Job: close the end of a linear module opposite its motor, and support the cover there. Heights are from the module's back, widths from its centreline.

- Body's end: 120 mm wide, sides 52 high, M4 threads at ±38, 6.5 high, and ±53, 17 high.
- Each side of the body has a slot for M3 sensor nuts, centred 25 high, 6 mm wide and 4.2 mm deep. Customers slide nuts in from this end with the module assembled.
- Cover: underside flat at 69 high to ±34, falling to 61.5 at ±48. Its M4 screws are at ±10, 6 mm beyond the body's end.
- Brackets bear on the body's back and one side and run on past this part. They must not touch it.
- Load: the cover's weight and a hand leaning on it.
- Dry, lightly dusty air. The stage has two such ends, so 400 are needed a year.

The cover's screws set the thickness: at 12 mm, their M4 threads are centred in the plate's top edge with 4 mm of metal on either side. The part is milled from 6061-T6, since it needs threads in an edge and counterbores in a face.

Its top follows the cover's underside and supports it across the full width. Below 52 mm it matches the body, but stays 0.5 mm inside the back and sides, so the brackets touch only the body.

A notch in each side, 6.5 mm high, reaches 6 mm in from the body's side. The notch's inner corners have a 2.8 mm radius, which a 5 mm cutter can follow, and they set its depth. An M3 nut, 5.5 mm wide and 2.4 mm thick, has its inner corners at least 4 mm in from the body's side. A notch reaching only 4.5 mm in would be 3.3 mm deep there, and would block the nut by 0.7 mm. At 6 mm the notch clears the whole sensor slot, and leaves 1.65 mm of metal beside the nearest counterbore.

Four M4 screws in counterbores hold the plate. It aligns nothing, so it has no dowels.

CAD program (CadQuery, mm):

```python
"""End plate."""

import cadquery as cq

SIDES = (-1, 1)
PLATE_T = 12
CORNER_R = 4.5
COVER_SCREW_X = 10
PLATE_LIFT = 0.5
W = 120
LIP = 52
H = 72
SLOT_Y, COVER_W, COVER_FLAT, COVER_T, COVER_EDGE = 25, 96, 70, 3, 61.5
BEVEL_W, BEVEL_H = 3, 9  # along the back corners
PORTS = ((38, 6.5), (53, 17))
NOTCH_W, NOTCH_DEPTH, NOTCH_R = 6.5, 6, 2.8  # so deep that its rounded corners clear the sensor slot
PLATE_SIDE = W / 2 - PLATE_LIFT  # the plate stays inside the body's back and sides, so that the brackets bear on the body alone
UNDER_COVER = H - COVER_T

# M4 screws
PITCH = 0.7
CLEARANCE = 4.5
HEAD_BORE, HEAD_DEPTH = 8, 4.5
THREAD_D, THREAD_DEPTH = 4, 6.7


def whole(half):
    """A symmetric outline from its right half."""
    return [*half, *[(-x, *rest) for x, *rest in reversed(half)]]


ROOF = [(COVER_W / 2, COVER_EDGE), (COVER_FLAT / 2 - 1, UNDER_COVER)]
PLATE_BACK = [(W / 2 - BEVEL_W * (1 - PLATE_LIFT / BEVEL_H), PLATE_LIFT), (PLATE_SIDE, BEVEL_H * (1 - PLATE_LIFT / BEVEL_W))]
PLATE_TOP = [(PLATE_SIDE, LIP, 1), (COVER_W / 2, LIP, CORNER_R), *ROOF]
# Corners are x, y and, where rounded, the radius
END_PLATE = whole([
    *PLATE_BACK, (PLATE_SIDE, SLOT_Y - NOTCH_W / 2), (W / 2 - NOTCH_DEPTH, SLOT_Y - NOTCH_W / 2, NOTCH_R),
    (W / 2 - NOTCH_DEPTH, SLOT_Y + NOTCH_W / 2, NOTCH_R), (PLATE_SIDE, SLOT_Y + NOTCH_W / 2), *PLATE_TOP])

plate = cq.Workplane("XY").polyline([p[:2] for p in END_PLATE]).close().extrude(PLATE_T)
for x, y, *radius in END_PLATE:
    if radius:
        plate = plate.edges(cq.selectors.NearestToPointSelector((x, y, PLATE_T / 2))).fillet(*radius)

# Bolt holes
plate = (
    plate.faces(">Z").workplane(origin=(0, 0, PLATE_T))
    .pushPoints([(side * x, y) for x, y in PORTS for side in SIDES])
    .cboreHole(CLEARANCE, HEAD_BORE, HEAD_DEPTH)
)

# Cover threads; a tap needs drilled room below it
plate = (
    plate.faces(">Y").workplane(origin=(0, UNDER_COVER, PLATE_T / 2))
    .pushPoints([(side * COVER_SCREW_X, 0) for side in SIDES])
    .cboreHole(THREAD_D - PITCH, THREAD_D, THREAD_DEPTH, depth=THREAD_DEPTH + 2 * PITCH)
)

result = plate
```
